When no card is in a talking astronaut toy, the child sees a friendly face at the back of the visor. This part is that face.

- It lies on a flat ABS plate, seen through an opening 50.2 wide and 54.6 high on the same centre, with its left and right sides bowed to about 78 mm radius, its top and bottom to about 72 mm, and corners of 9 mm. Seen from straight ahead, no edge may show.
- Cards slide over it many times a day, in a channel 1.2 mm deep. Nothing may stand in their way; the plate can be recessed by 0.25 mm at most.
- It must not lift at the corners or come off in pieces.
- The channel's sides are 60.8 mm apart at the foot and open out toward the top.
- 100,000 a year, for a cheap toy.

Card edges rub over this face all day, and paper would scuff and lift. Self-adhesive clear PET film takes the wear, as long as the face is printed on its underside: ink on top would rub off. Die-cutting suits a flat shape in these numbers.

The film is 0.2 mm thick. In a 0.25 mm recess it lies just below the plate's surface, so a card has no edge to catch. It measures 51.2 x 55.6 mm, 0.5 mm more than the opening on every side, which hides its edge from straight ahead. From about 20 degrees off straight ahead a thin line of the plate can show.

The outline follows the opening, with its left and right sides bowed to about 80 mm radius and its top and bottom to about 74 mm. The corners are rounded to about 10 mm, because a sharp corner is where a label starts to peel.

CAD program (FreeCAD, mm):

```python
"""Face label."""

import math

import FreeCAD as App
import Part
from FreeCAD import Vector

LABEL, LABEL_T = (25.6, 27.8, 100, 10.1), 0.2


def cushion(size):
    """A rounded rectangle with bowed sides; bow sets their sag, and their radius comes out smaller than it."""
    w, h, bow, corner = size
    sag_w, sag_h = h * h / (2 * bow), w * w / (2 * bow)
    x, y = w - sag_w, h - sag_h

    # radii and centres of the right and top sides
    r_side = (y * y + sag_w * sag_w) / (2 * sag_w)
    r_top = (x * x + sag_h * sag_h) / (2 * sag_h)
    c_side, c_top = Vector(w - r_side, 0, 0), Vector(0, h - r_top, 0)

    # centre of the corner arc, tangent inside both sides
    a, b = r_side - corner, r_top - corner
    d = (c_top - c_side).Length
    u = (c_top - c_side) * (1 / d)
    along = (a * a - b * b + d * d) / (2 * d)
    across = math.sqrt(a * a - along * along)
    centre = c_side + u * along + Vector(-u.y, u.x, 0) * across

    to_side = (centre - c_side) * (1 / a)
    to_top = (centre - c_top) * (1 / b)
    side = centre + to_side * corner
    top = centre + to_top * corner
    middle = centre + (to_side + to_top).normalize() * corner

    # counterclockwise; every other point is the middle of an arc
    points = [Vector(w, 0, 0), side, middle, top, Vector(0, h, 0)]
    points += [Vector(-p.x, p.y, 0) for p in (top, middle, side)]
    points += [Vector(-p.x, -p.y, 0) for p in points]
    edges = [
        Part.Arc(points[k - 1], points[k], points[k + 1]).toShape()
        for k in range(0, 16, 2)
    ]
    return Part.Face(Part.Wire(edges))


label = cushion(LABEL).extrude(Vector(0, 0, LABEL_T))

result = label
Part.show(result)
```
